People lift a 500 g floor robot by this piece, press two buttons in it, plug in the charger through it, and may step on it with 600 N. Measured from the floor and the centre line, with the buttons toward +y, four props 8.2 mm across end at 51.8 mm, at radius 42.5 mm and 40, 140, 215 and 325 degrees; a control board has its top face at 56 mm, the buttons' switches at (±13, 39) and screw holes at (±15, 13) and (0, 48.7) mm, and carries a 5.4 mm socket collar at (0, 26) and a 3 mm lamp at (0, 17), both about 66 mm high. The two buttons are one moulding: each cap runs from a round end of 3.5 mm radius at (±6.2, 40.7) to one of 5.1 mm radius at (±18.3, 37.7), and two eyes, 8.6 mm across at the top, stand on the board round the screw places at (±15, 13) and end at 62.5 mm. A surrounding ring offers screw bosses at (±45.5, ±32) mm with lower faces at 54 mm, all screws are 2.6 x 8 mm from below, nothing may rise above 75 mm, and the yearly need is 100,000.

The 600 N step decides the structure. The outer wall is 2 mm thick and comes down to 52 mm, 0.2 mm above the props. It crosses each prop over about 15 mm², so the load gives 600 / 60 = 10 MPa when all four carry. ABS takes that, and it suits a visible moulding.

The wall leans 15 degrees, so it leaves the mould freely. It also widens downward, so fingers hold it by friction alone and need more than tan 15° = 0.27. I accept that for a light robot.

The top is a shallow round with its crest at 68 mm, and two wings fall away from it. The buttons come through one wing. A recess 0.5 mm deep frames the 6 mm socket hole and the 3.3 mm lamp hole.

Inside, three bosses reach down to the board. Four flat ears pass under the ring and take its screws, so no fastener shows.

The model, in build123d:

```python
"""Grip."""

import functools
import math
from build123d import *

WALL = 2.0
DRAFT = 1.0
LEAD_IN = 0.3
PILOT = 2.1
PILOT_DEPTH = 7.2
PILOT_DRAFT = 0.6
CLEAR = 3.1
BOSS = 5.6
HEIGHT, ROUND_R, ROUND_DEPTH, WING_TIP_Z = 68.0, 32.5, 2.5, 63.5
WAIST_R, WING_R, WING_ROOT, WING_ANGLE, NECK_R, CORNER_R = 33.2, 53.5, (26.0, 18.0), 66.0, 12.0, 3.5
GRIP_LEAN = 15.0
BLEND = 0.6
GRIP_FOOT_Z, GRIP_EAR, EAR_W = 52.0, (45.5, 32.0), 8.0
JACK_Y, JACK_HOLE, LAMP_Y, LAMP_HOLE = 26.0, 6.0, 17.0, 3.3
RECESS_JACK_R, RECESS_LAMP_R, RECESS_DEPTH = 4.3, 2.8, 0.5
KEY_SMALL, KEY_SMALL_R, KEY_LARGE, KEY_LARGE_R = (6.2, 40.7), 3.5, (18.3, 37.7), 5.1
KEY_BACK_R = 60.0
KEY_BELLY_R = 30.0
KEY_GAP = 0.3
KEY_ARM_Z = 61.5
KEY_ARM_T = 1.0
KEY_EYE = 8.6
BOARD_Z = 56.0
KEY_POST = (15.0, 13.0)
BOARD_SCREWS = [(-KEY_POST[0], KEY_POST[1]), KEY_POST, (0.0, 48.7)]
MODULE = 0.5
BACKLASH = 0.1
PRESSURE_ANGLE = 20.0
UP = (Align.CENTER, Align.CENTER, Align.MIN)


def polar(r, degrees):
    return r * math.cos(math.radians(degrees)), r * math.sin(math.radians(degrees))


def lean(height, degrees=DRAFT):
    """How far a drafted wall moves over that height."""
    return abs(height) * math.tan(math.radians(degrees))


def level(z, down=False):
    return Plane((0, 0, z), x_dir=(1, 0, 0), z_dir=(0, 0, -1 if down else 1))


def pegs(places, d, tip, root, mode=Mode.ADD, draft=DRAFT):
    """Upright bosses or holes, d across at the height tip and widening toward the height root."""
    ends = (d / 2, d / 2 + lean(root - tip, draft))
    with Locations(*[(x, y, min(tip, root)) for x, y in places]):
        if draft:
            Cone(*(ends if tip < root else ends[::-1]), abs(root - tip), align=UP, mode=mode)
        else:
            Cylinder(d / 2, abs(root - tip), align=UP, mode=mode)


def holes(places, d, bottom, mouth, lead_in=LEAD_IN):
    """Cored holes with a chamfer at the mouth."""
    pegs(places, d, bottom, mouth, Mode.SUBTRACT, 0)
    if lead_in:
        pegs(places, d, mouth + math.copysign(lead_in, bottom - mouth), mouth, Mode.SUBTRACT, 45)


def pilots(places, mouth, way):
    """Holes for the tapping screws, of the pilot's size at half their depth; they run up (1) or down (-1) from the mouth."""
    taper = lean(PILOT_DEPTH, PILOT_DRAFT)
    pegs(places, PILOT - taper, mouth + way * PILOT_DEPTH, mouth, Mode.SUBTRACT, PILOT_DRAFT)
    pegs(places, PILOT, mouth + way * LEAD_IN, mouth, Mode.SUBTRACT, 45)


GRIP_EARS = [(i * GRIP_EAR[0], j * GRIP_EAR[1]) for j in (1, -1) for i in (1, -1)]
KEY_POSTS = BOARD_SCREWS[:2]


@functools.cache
def grip_outline():
    """The round with its two wings, at the height of its crest."""
    with BuildSketch() as outline:
        x, y = WING_ROOT
        dx, dy = polar(WING_R, WING_ANGLE)
        Polygon((x, -y), (x, y), (x + dx, y + dy), (-x - dx, y + dy), (-x, y), (-x, -y), (-x - dx, -y - dy), (x + dx, -y - dy), align=None)
        Circle(WING_R, mode=Mode.INTERSECT)
        Circle(WAIST_R)
        fillet(outline.vertices().filter_by(lambda v: abs(v.Y) > WAIST_R and abs(v.X) > x), CORNER_R)
        fillet(outline.vertices().filter_by(lambda v: 1 < abs(v.Y) < WAIST_R), NECK_R)
    return outline.sketch


def grip_foot(grow=0.0, z=GRIP_FOOT_Z):
    """The outline where the leaning wall has come down to z."""
    with BuildSketch(level(z)) as foot:
        add(grip_outline())
        offset(amount=lean(HEIGHT - z, GRIP_LEAN) + grow)
    return foot.sketch


def grip_crown(sink=0.0):
    """All that lies under the hollow round and the falling wings, or under a face that much lower."""
    reach = WING_R + 7
    fall = (HEIGHT - WING_TIP_Z) / (WING_R + 1 - ROUND_R)
    crest, tip = (ROUND_R, HEIGHT - sink), (reach, HEIGHT - sink - fall * (reach - ROUND_R))
    middle = (0, HEIGHT - sink - ROUND_DEPTH)
    with BuildSketch(Plane.XZ) as half:
        with BuildLine():
            RadiusArc(middle, crest, -(ROUND_R ** 2 + ROUND_DEPTH ** 2) / (2 * ROUND_DEPTH))
            Polyline(crest, tip, (reach, GRIP_FOOT_Z - 8), (0, GRIP_FOOT_Z - 8), middle)
        make_face()
    return half.sketch


def key_outline(grow=0.0, z=0.0):
    """Both buttons: a small and a large round end, joined by a full back and a hollow belly."""
    small, large, span = Vector(KEY_SMALL), Vector(KEY_LARGE), math.dist(KEY_SMALL, KEY_LARGE)
    along = (large - small) / span

    def flank(a, b):
        t = (a * a - b * b + span * span) / (2 * span)
        centre = small + along * t + Vector(along.Y, -along.X) * math.sqrt(a * a - t * t)
        return (small - centre).normalized(), (large - centre).normalized()

    back = flank(KEY_BACK_R - KEY_SMALL_R, KEY_BACK_R - KEY_LARGE_R)
    belly = flank(KEY_BELLY_R + KEY_SMALL_R, KEY_BELLY_R + KEY_LARGE_R)
    r, big = KEY_SMALL_R + grow, KEY_LARGE_R + grow
    with BuildSketch(level(z)) as keys:
        with BuildLine():
            ThreePointArc(small + back[0] * r, small - along * r, small - belly[0] * r)
            RadiusArc(small - belly[0] * r, large - belly[1] * big, KEY_BELLY_R - grow)
            ThreePointArc(large - belly[1] * big, large + along * big, large + back[1] * big)
            RadiusArc(large + back[1] * big, small + back[0] * r, -KEY_BACK_R - grow)
        make_face()
        mirror(about=Plane.YZ)
    return keys.sketch


def grip_body(inset=0.0):
    with BuildPart() as body:
        extrude(grip_foot(-inset / math.cos(math.radians(GRIP_LEAN))), HEIGHT - GRIP_FOOT_Z + 0.5 - inset, taper=GRIP_LEAN)
        revolve(grip_crown(inset), Axis.Z, mode=Mode.INTERSECT)
    return body.part


def jack_recess():
    """The shallow drop-shaped hollow that holds socket and lamp."""
    slope = math.degrees(math.asin((RECESS_JACK_R - RECESS_LAMP_R) / (JACK_Y - LAMP_Y)))
    (x0, y0), (x1, y1) = polar(RECESS_JACK_R, -slope), polar(RECESS_LAMP_R, -slope)
    y0, y1 = y0 + JACK_Y, y1 + LAMP_Y
    with BuildPart() as recess:
        with BuildSketch(level(KEY_ARM_Z)):
            with BuildLine():
                ThreePointArc((x0, y0), (0, JACK_Y + RECESS_JACK_R), (-x0, y0))
                Line((-x0, y0), (-x1, y1))
                ThreePointArc((-x1, y1), (0, LAMP_Y - RECESS_LAMP_R), (x1, y1))
                Line((x1, y1), (x0, y0))
            make_face()
        extrude(amount=HEIGHT - KEY_ARM_Z, dir=(0, 0, 1))
        revolve(grip_crown(RECESS_DEPTH), Axis.Z, mode=Mode.SUBTRACT)
    return recess.part


def flank(module, teeth, shift):
    """Not used for the grip, which has no teeth: radius and half angle of an involute gear tooth, from root to tip."""
    pitch, angle = module * teeth / 2, math.radians(PRESSURE_ANGLE)
    base, root, tip = pitch * math.cos(angle), pitch + module * (shift - 1.25), pitch + module * (shift + 1)
    involute = lambda r: math.tan(math.acos(base / r)) - math.acos(base / r)
    thickness = module * (math.pi / 2 + 2 * shift * math.tan(angle)) - BACKLASH * module / MODULE / 2
    half = lambda r: thickness / (2 * pitch) + involute(pitch) - involute(r)
    start = max(base, root + 0.3 * module)
    foot = (half(start) * start + 0.12 * module) / root
    return [(root, foot), *[(r, half(r)) for r in (start, (start + tip) / 2, tip)]]


with BuildPart() as inside:
    # Board bosses, with stop ribs over the button eyes
    pegs(BOARD_SCREWS, BOSS, BOARD_Z, HEIGHT)
    with BuildSketch(level(KEY_ARM_Z + KEY_ARM_T)):
        with Locations(*KEY_POSTS):
            Rectangle(KEY_EYE, 1.0)
    extrude(amount=HEIGHT - KEY_ARM_Z - KEY_ARM_T, taper=-DRAFT)
    revolve(grip_crown(WALL / 2), Axis.Z, mode=Mode.INTERSECT)
with BuildPart() as grip:
    add(grip_body())
    flanks = grip.faces().filter_by(lambda f: f.bounding_box().min.Z < GRIP_FOOT_Z + 1)
    fillet(flanks.edges().filter_by(lambda e: e.bounding_box().min.Z > GRIP_FOOT_Z + 1), BLEND)
    add(jack_recess(), mode=Mode.SUBTRACT)
    # Ears under the top ring
    with BuildSketch(level(GRIP_FOOT_Z)):
        with Locations(*[(0, j * GRIP_EAR[1]) for j in (1, -1)]):
            SlotCenterToCenter(2 * GRIP_EAR[0], EAR_W)
    extrude(amount=WALL)
    add(grip_body(WALL), mode=Mode.SUBTRACT)
    add(inside.part)
    holes(GRIP_EARS, CLEAR, GRIP_FOOT_Z + WALL, GRIP_FOOT_Z, 0)
    pilots(BOARD_SCREWS, BOARD_Z, 1)
    extrude(key_outline(KEY_GAP, KEY_ARM_Z), HEIGHT - KEY_ARM_Z, mode=Mode.SUBTRACT)
    holes([(0, JACK_Y)], JACK_HOLE, HEIGHT, KEY_ARM_Z, 0)
    holes([(0, LAMP_Y)], LAMP_HOLE, HEIGHT, KEY_ARM_Z, 0)

result = grip.part
```
